Customers of this gripper will swap or copy the piece that carries the rubber pad, so it must come off simply. It stands on a carrier's seat, taken as y 0, with x outward from the carrier's inner pivot, the knuckle. The seat is 14 mm wide and spans x −5.5 to 7.5. Across it runs a key 4.16 mm wide and 1.8 mm high at x 1.5, with an M3 thread in its middle. The pad is 1.5 mm thick, and its face must lie at x −10.5. Three of these close round a 13.6 mm circle, 120° apart, and must not touch. Up to 40 N pushes the pad outward, at worst at its tip. Parts knock against it daily. Total need: 900 a year.

Closing to a 13.6 mm circle limits the width: three flat faces 6.8 mm from the centre meet when each is 2 × 6.8 × tan 60° = 23.6 mm wide. I make it 22.5 mm, with a height of 39.3 mm and an arched top.

The plate is 6.5 mm thick, from the pad's back to x −2.5. Strength isn't the issue: 40 N at the tip, 25 mm above the boss behind the plate, gives 1,000 N mm on a section of 158 mm³, or 6 MPa. Knocks are the reason for 7075, which dents less than 6061.

That boss is 14 mm wide and slopes down at 30°, blended in with a 2 mm radius. One M3 cap screw goes down into it from above, in a 6 mm counterbore, so a hex key reaches it without touching anything else. A 4.2 mm groove underneath drops over the key, sets the position in and out and keeps the piece square. Sideways only the screw places it, to 0.2 mm each way in its 3.4 mm hole; the face has 0.5 mm to spare on each side. It is milled from bar.

The model, in build123d:

```python
"""Fingertip. It stands on y = 0, over the knuckle; the pad's side faces -x."""

import math
from build123d import *

CLEAR = {2.5: 2.9, 3: 3.4, 4: 4.5, 6: 6.6}  # clearance holes
HEAD_BORE = 6
EYE_W = 14
SEAT_OUT = 7.5
TENON_AT = 1.5
TENON_W = 4.2
TENON_H = 2
PAD_FACE, PAD_T = -10.5, 1.5
TIP_BACK, TIP_W, TIP_L, TIP_CORNER, TIP_ARCH, TIP_BEVEL = -2.5, 22.5, 39.3, 6, 22, 1.2
BOSS_H, BOSS_SLOPE, BOSS_EDGE, BOSS_BLEND = 14.5, 30, 0.6, 2
TIP_SCREW_AT = TENON_AT
TIP_SCREW_SEAT = 6


def corners(sketch, *points):
    """The vertices of a sketch that lie nearest to the points."""
    return [sketch.vertices().sort_by_distance(p)[0] for p in points]


def tip_outline():
    with BuildSketch() as outline:
        with Locations((0, TIP_L - TIP_ARCH)):
            Circle(TIP_ARCH)
        Rectangle(TIP_W, TIP_L - TIP_ARCH, align=(Align.CENTER, Align.MIN))
        Rectangle(TIP_W, 2 * TIP_L, align=(Align.CENTER, Align.MIN), mode=Mode.INTERSECT)
        fillet(corners(outline, (TIP_W / 2, TIP_L), (-TIP_W / 2, TIP_L)), TIP_CORNER)
    return outline.sketch


def boss_side():
    """x outward from the knuckle, y up from the seat."""
    with BuildSketch() as side:
        Polygon((TIP_BACK, 0), (SEAT_OUT, 0), (SEAT_OUT, BOSS_H - (SEAT_OUT - TIP_BACK) * math.tan(math.radians(BOSS_SLOPE))), (TIP_BACK, BOSS_H), align=None)
    return side.sketch


with BuildPart() as tip:
    extrude(boss_side(), amount=EYE_W / 2, both=True)
    chamfer([e for e in tip.edges().filter_by(Axis.Z, reverse=True) if e.center().Y > 0.01 and e.center().X > TIP_BACK + 0.01], BOSS_EDGE)
    extrude(Plane.ZY.offset(-TIP_BACK) * tip_outline(), amount=TIP_BACK - PAD_FACE - PAD_T)
    back = tip.faces().filter_by(Plane.YZ).sort_by(Axis.X)[1]
    chamfer([e for e in back.edges() if abs(e.center().Z) > TIP_W / 2 - 0.01 or e.center().Y > TIP_L / 2], TIP_BEVEL)
    fillet([e for e in tip.edges() if abs(e.center().X - TIP_BACK) < 0.01 and abs(e.center().Z) < EYE_W / 2 + 0.01 and 0.01 < e.center().Y < BOSS_H + 0.01], BOSS_BLEND)
    with Locations((TENON_AT, 0)):
        Box(TENON_W, TENON_H, TIP_W, align=(Align.CENTER, Align.MIN, Align.CENTER), mode=Mode.SUBTRACT)
    with Locations(Plane.ZX.offset(BOSS_H) * Pos(0, TIP_SCREW_AT)):
        CounterBoreHole(CLEAR[3] / 2, HEAD_BORE / 2, BOSS_H - TIP_SCREW_SEAT, BOSS_H)

result = tip.part
```
